A robot's forearm swings in the fork of its upper arm on two tapered roller bearings. On one side a long shaft carries the bearing. This part carries the other and ties the shaft's end to the fork. Distances are from the fork's middle plane.

- Bearing: 70 mm bore, lying from 85 to 110 mm. Its inner ring is pushed inward from the outer side.
- Fork arm: an 85 mm bore from 115 to 185 mm, open to the outside.
- The shaft's end is a 50 mm spigot that reaches to 172 mm, with an M16 thread in its face. It needs support all round.
- A peel shim, 48 mm across and 2 mm thick before peeling, lies on the spigot's face and sets the bearings' preload.
- Load on the bearing: up to 25 kN across.
- One per robot, 1,000 a year.

The cap is a hollow pin with a closed outer end, turned from C45 bar. Pin and bore are cut in one chucking, so that both bearings share one axis, and the seats are ground.

From the inside out, it has a 70 mm seat for the bearing, an 80 mm shoulder that pushes the inner ring, and an 85 mm shank that is pressed into the fork with 0.06 mm of interference. The 50 mm bore takes the shaft's spigot, so shaft and cap act as one through pin.

The bore's floor is at 173 mm, which leaves 1 mm for the shim with nominal bearings. An M16 screw through the 23 mm end wall draws the two together. The 110 mm flange stays 1 mm off the fork, so that it never takes the screw's pull from the shim, and there is room to peel it.

The shim is peeled to about 1 mm, with 1 mm in hand for wide bearings. Each bearing may be up to 0.2 mm wider than nominal, so the pair can need 0.4 mm more shim, and peeling only makes it thinner. With the floor at 174 mm, a wide pair would need a shim of 2.4 mm, and with only 2 mm there the screw would overload the bearings.

At the shoulder, 25 kN bends the 70/50 mm section with 313 N m, or 13 MPa.

The model, in FreeCAD:

```python
"""Elbow cap."""

import math
import FreeCAD as App
import Part
from FreeCAD import Vector

SNUG = 0.02
HARD_PRESS = 0.06
SLIDE = 0.02  # play of a bearing's standing ring in a housing
ELBOW_BEARING = (70, 110, 25)
FORK_IN, FORK_OUT = 115, 185
ELBOW_HALF = 110
CONE_Y = ELBOW_HALF - ELBOW_BEARING[2]
# start, outside and inside as (diameter, end), edge
ELBOW_CAP = (CONE_Y,
             ((70 + SNUG, ELBOW_HALF), (80, FORK_IN), (85 + HARD_PRESS, FORK_OUT + 1), (110, FORK_OUT + 11)),
             ((50 + SLIDE, 173), (0, FORK_OUT + 11)),  # the floor leaves 1 for the peel shim, which starts 2 thick
             1)
ELBOW_CAP_HOLE = (17.5, 23)  # end screw: diameter, depth


def profile(shape):
    """The half section of a turned shape, outside first, with its outer corners chamfered."""
    start, outside, inside, edge = shape

    def run(steps):
        return [point for (d, end), begin in zip(steps, [start, *(z for _, z in steps)]) for point in ((d / 2, begin), (d / 2, end))]

    corners = run(outside) + run(inside)[::-1]
    points = []
    for before, corner, after in zip(corners[-1:] + corners, corners, corners[1:] + corners[:1]):
        convex = (corner[0] - before[0]) * (after[1] - corner[1]) > (corner[1] - before[1]) * (after[0] - corner[0])
        if convex and corner[0]:
            size = min(edge, 0.4 * math.dist(before, corner), 0.4 * math.dist(corner, after))
            points += [tuple(c + (o - c) * size / math.dist(other, corner) for c, o in zip(corner, other)) for other in (before, after)]
        else:
            points.append(corner)
    return points


points = [Vector(r, 0, z) for r, z in profile(ELBOW_CAP)]
section = Part.Face(Part.makePolygon(points + points[:1]))
cap = section.revolve(Vector(0, 0, 0), Vector(0, 0, 1), 360)

# the end screw's hole runs 1 past both sides of the floor
d, depth = ELBOW_CAP_HOLE
hole = Part.makeCylinder(d / 2, depth + 2, Vector(0, 0, FORK_OUT + 11 - depth - 1))

result = cap.cut(hole)
Part.show(result)
```
